Two parallel pins, 51 mm apart, join this link to a derailleur's base and to the knuckle that carries its chain cage; from the base pin, with x inboard, y toward the other pin and z along the pins, the base's lug, rounded at 5.2 mm about its pin, fills z -6.7 to -21.3 and the knuckle's, rounded at 5.7 mm, z -15 to -29. The pins are 3.95 mm thick and 27.5 mm long under the head, with 5.5 mm of knurled neck that must not turn in the link, and a spring 11.5 mm across runs from the base pin at z -14.5, leaning 21 to 29 degrees inboard of the link. Two M4 x 18 adjusting screws pointing inboard must reach their stops at (10, 36, -6.5) and (10.5, 38.5, -22.4), the second with 120 N, and keep their setting on a muddy, shaken bicycle; 300,000 links are made a year.

The link needs a fork at each end and two threads that hold their setting. I mould it in PA6-GF30: the screws form their own threads in 3.4 mm pilot holes, and the nylon's grip keeps them from turning. Each boss gives 8 mm of thread, two screw diameters. The screw seats are sunk, so the heads can go about 5 mm further in.

The two lugs lie at different heights, so the knuckle's fork is stepped 6.8 mm aside. Both forks are 27.5 mm wide, to take the same pin. The near ears are 6.6 and 8.1 mm thick, enough for the whole knurled neck.

The inside is hollow, because the spring would otherwise touch the link near the base pin, and the knuckle's lug would run 0.9 mm into the floor of its fork, which is 4.8 mm from the pin. That also keeps the walls even. The mould parts through both pins, and a slide forms their holes. The window through the web is a free choice.

CAD program (FreeCAD, mm):

```python
"""Outer link."""

import math

import FreeCAD as App
import Part
from FreeCAD import Vector

DRAFT, EDGE_R = 1, 0.8  # of the mouldings
SHEET = 2
PLAY = 0.1  # on each side of a lug in its fork
LINK = 51
PIN_BORE = 4
EAR_R = 5.3
FLANGE_NEAR, FLANGE_FAR = -4.6, -23.4  # outsides of the inner link
LUG_NEAR, LUG_FAR = FLANGE_NEAR - SHEET - PLAY, FLANGE_FAR + SHEET + PLAY
NOSE_NEAR = -15
NOSE_FAR = -29
OUTER_W, STEP, HEAD_R = 27.5, 6.8, 5.8  # width at each fork; the knuckle's fork is stepped aside
FORK_Y = LINK - 4.8
OUTER_SIDE = [(-EAR_R, 0), (-8, 9, 10), (-8, 36, 10), (-HEAD_R, 44, 10), (-HEAD_R, LINK), (HEAD_R, LINK), (5.5, 45, 6),
              (3.3, 39, 10), (1.5, 9, 8), (4.6, 2.6)]
OUTER_PLAN = [(-7, 0), (37.5, 0, 6), (45.5, -STEP, 2), (59, -STEP),
              (59, NOSE_NEAR + PLAY), (FORK_Y, NOSE_NEAR + PLAY, 0.5), (FORK_Y, NOSE_FAR - PLAY, 0.5), (59, NOSE_FAR - PLAY),
              (59, -STEP - OUTER_W), (43, -STEP - OUTER_W, 3), (34, -29, 8), (10, -OUTER_W, 20), (-7, -OUTER_W),
              (-7, LUG_FAR - PLAY), (9.5, LUG_FAR - PLAY, 1), (7.5, LUG_NEAR + PLAY, 2), (-7, LUG_NEAR + PLAY)]
CROWN = {-7: [(-6, 2), (-7.3, -8.5), (-7.3, -18.5), (-5.5, -37)],  # at each y, the outer face's edges and ridges (x, z)
         9: [(-5.5, 2), (-7.3, -8.5), (-7.3, -18.5), (0.5, -37)],
         33: [(-3, 2), (-6.5, -8.5), (-6.5, -21.5), (0.5, -37)],
         46: [(-5.8, 2), (-6.6, -14), (-6.6, -24), (-6, -37)],
         58: [(-7, 2), (-7.3, -14), (-7.3, -24), (-7, -37)]}
SCOOP_X, SCOOP = -7.6, [(8, -8.8, 1), (35, -7.5, 2), (37, -22, 2), (10.5, -19.3, 1)]
WINDOW_X, WINDOW = -4.8, [(16, -12.5, 1), (31.5, -11.3, 2), (32, -19.5, 2), (16.5, -17.6, 1)]
WEB_X, WINDOW_WALL = -3.5, 1.8
OUTER_HOLLOW = [(5.6, -3.2, 1), (31, -3.2, 1), (31, -11, 1), (40.7, -11.5, 1), (40.7, -7.8, 1), (46.5, -10.5, 1), (47, -31.5, 1),
                (43, -31.5, 1), (37.3, -28, 0.3), (43.4, -26.4, 1), (43.4, -18, 1), (32.5, -17.5, 1), (34.3, -25.8, 1),
                (5.6, -24.3, 1)]
HIGH, LOW = (36, -6.5), (38.5, FLANGE_FAR + SHEET / 2)  # (y, z)
SCREW_D = 4
PILOT_D = 3.4
SEAT_D = 7.6
SEAT_X = -3
BOSS_R, BOSS_X = 4.1, SEAT_X + 2 * SCREW_D
SLOPE = math.tan(math.radians(DRAFT))


def bends(corners, inset=0):
    """Each corner of a clockwise polygon: its radius, centre, angle to the right, and first, middle and last points."""
    points = [Vector(c[0], c[1], 0) for c in corners]
    found = []
    for i, c in enumerate(corners):
        before = (points[i] - points[i - 1]).normalize()
        after = (points[(i + 1) % len(points)] - points[i]).normalize()
        turn = before.y * after.x - before.x * after.y  # sine of the angle
        inward = after - before
        corner = points[i] + inward * (inset / turn)
        r = c[2] - inset * math.copysign(1, turn) if len(c) > 2 else 0
        setback = r * abs(turn) / (1 + before.dot(after))
        centre = corner + inward * (r / abs(turn))
        middle = centre - inward * (r / inward.Length)
        angle = math.degrees(math.atan2(turn, before.dot(after)))
        found.append((r, centre, angle, corner - before * setback, middle, corner + after * setback))
    return found


def outline(at, corners, inset=0, rounds={}):
    """A polygon with rounded corners; rounds has a point on each side that is an arc, by the corner it leads to."""
    places = bends(corners, inset)
    start = places[-1][-1]
    path = []
    for i, (r, _, _, first, middle, last) in enumerate(places):
        if i in rounds:
            path.append(Part.Arc(at(start), at(rounds[i]), at(first)).toShape())
        else:
            path.append(Part.LineSegment(at(start), at(first)).toShape())
        if r:
            path.append(Part.Arc(at(first), at(middle), at(last)).toShape())
        start = last
    return Part.Wire(path)


def across(x):
    """Places points (y, z) at this x."""
    return lambda point: Vector(x, point[0], point[1])


def drafted(corners, x0, x1, inset=0):
    """A prism that has this outline at x0 and draws in toward x1."""
    end_inset = inset + abs(x1 - x0) * SLOPE
    base, end = bends(corners, inset), bends(corners, end_inset)
    at0, at1 = across(x0), across(x1)
    faces = [
        Part.Face(outline(at0, corners, inset)),
        Part.Face(outline(at1, corners, end_inset)),
    ]
    for i, (r, centre, angle, first, _, _) in enumerate(base):
        end_first = end[i][3]
        wall = [at0(base[i - 1][-1]), at0(first), at1(end_first), at1(end[i - 1][-1])]
        faces.append(Part.Face(Part.makePolygon([*wall, wall[0]])))
        if r:
            section = Part.LineSegment(at0(first), at1(end_first)).toShape()
            faces.append(section.revolve(at0(centre), Vector(-math.copysign(1, angle), 0, 0), abs(angle)))
    return Part.makeSolid(Part.makeShell(faces))


def link_hollow():
    """The outer link's open inside, round the window's collar."""
    collar = drafted(WINDOW, WEB_X - 1, -1, inset=-WINDOW_WALL)
    return drafted(OUTER_HOLLOW, 7, WEB_X).cut(collar)


def meeting(start, end, centre, r):
    """Where the line from start to end enters a circle."""
    start, end, centre = (Vector(p[0], p[1], 0) for p in (start, end, centre))
    along = (end - start).normalize()
    offset = end - centre
    reach = offset.dot(along)
    point = end - along * (reach + math.sqrt(reach**2 - offset.dot(offset) + r**2))
    return point.x, point.y


sections = [
    Part.makePolygon([Vector(x, y, z) for x, z in [*ridges, (8, -37), (8, 2), ridges[0]]])
    for y, ridges in CROWN.items()
]
crown = Part.makeLoft(sections, True, True)

head = meeting(OUTER_SIDE[6], OUTER_SIDE[5], (0, LINK), HEAD_R)
ear = meeting(OUTER_SIDE[8], OUTER_SIDE[9], (0, 0), EAR_R)
side = Part.Face(outline(
    lambda point: Vector(point[0], point[1], -40),
    [*OUTER_SIDE[:5], head, *OUTER_SIDE[6:9], ear],
    rounds={0: (0, -EAR_R), 5: (0, LINK + HEAD_R)},
)).extrude(Vector(0, 0, 80))

plan = drafted(OUTER_PLAN, 0, -9).fuse(drafted(OUTER_PLAN, 0, 9))
link = crown.common(side).common(plan)

near = []
for face in link.Faces:
    u0, u1, v0, v1 = face.ParameterRange
    if face.normalAt((u0 + u1) / 2, (v0 + v1) / 2).z > 0.5 and face.CenterOfMass.z > -STEP - 1:
        near += face.Edges
rim = [edge for edge in near if sum(edge.isSame(other) for other in near) == 1]
link = link.makeFillet(EDGE_R, rim)  # the near side's rim; the other edges are sharp

for y, z in (HIGH, LOW):
    height = BOSS_X + 1
    boss = Part.makeCone(BOSS_R, BOSS_R - height * SLOPE, height, Vector(-1, y, z), Vector(1, 0, 0))
    link = link.fuse(boss)

scoop = Part.makeLoft([outline(across(x), corners) for x, corners in ((SCOOP_X, SCOOP), (WINDOW_X, WINDOW))], True)
link = link.cut(scoop).cut(link_hollow()).cut(drafted(WINDOW, WINDOW_X - 0.2, 0))
for y, z in (HIGH, LOW):
    link = link.cut(Part.makeCylinder(SEAT_D / 2, 9 + SEAT_X, Vector(-9, y, z), Vector(1, 0, 0)))
    link = link.cut(Part.makeCylinder(PILOT_D / 2, 20, Vector(-9, y, z), Vector(1, 0, 0)))
for y in (0, LINK):
    link = link.cut(Part.makeCylinder(PIN_BORE / 2, 80, Vector(0, y, -40)))

result = link
Part.show(result)
```
